- Eight a year, all in one stamping die. Each is a solid stop on which a moving steel plate lands at the bottom of its stroke.
- Four stand on a flat steel deck; the plate above must stop 18 mm over it.
- Four stand in round seats, 41 mm across and 10 mm deep. The plate there must stop 8 mm over the surrounding surface.
- Nothing may stand proud of the landing face.
- Load: up to 150 kN straight down on each, once a stroke.
- Drawing oil and fine scrap reach them.

Both places ask for the same height over the seat: 18 mm on the deck, and 10 + 8 mm in the round seats. One part therefore serves all eight.

It is a disc turned from C45 bar, 40 mm in diameter, which drops into the 41 mm seat with 0.5 mm all round. Both rims are chamfered by 1 mm, so a blow near the edge does not raise a burr.

One M8 screw through the middle holds it, since the load only presses it down. The counterbore is 10 mm deep and the head 8 mm high, so the head stays 2 mm below the landing face. That face is a ring from 15 to 38 mm, 957 mm². At 150 kN it sees 157 MPa, which C45 bears without hardening.

The model, in OpenSCAD:

```openscad
// Bottoming pad.

$fn = 96;

// M8 screw
clear = 9;
bore = 15;
seat = 8;

PUCK_BEVEL = 1;
PAD_D = 40;
PAD_H = 18;

eps = 0.01;

module puck(d, height, bevel) {
    rotate_extrude()
        polygon([
            [0, 0],
            [d / 2 - bevel, 0],
            [d / 2, bevel],
            [d / 2, height - bevel],
            [d / 2 - bevel, height],
            [0, height]
        ]);
}

// Counterbored screw hole through a piece of that height.
module screw_hole(top) {
    translate([0, 0, -eps])
        cylinder(d = clear, h = top + 2 * eps);
    translate([0, 0, seat])
        cylinder(d = bore, h = top - seat + eps);
}

difference() {
    puck(PAD_D, PAD_H, PUCK_BEVEL);
    screw_hole(PAD_H);
}
```
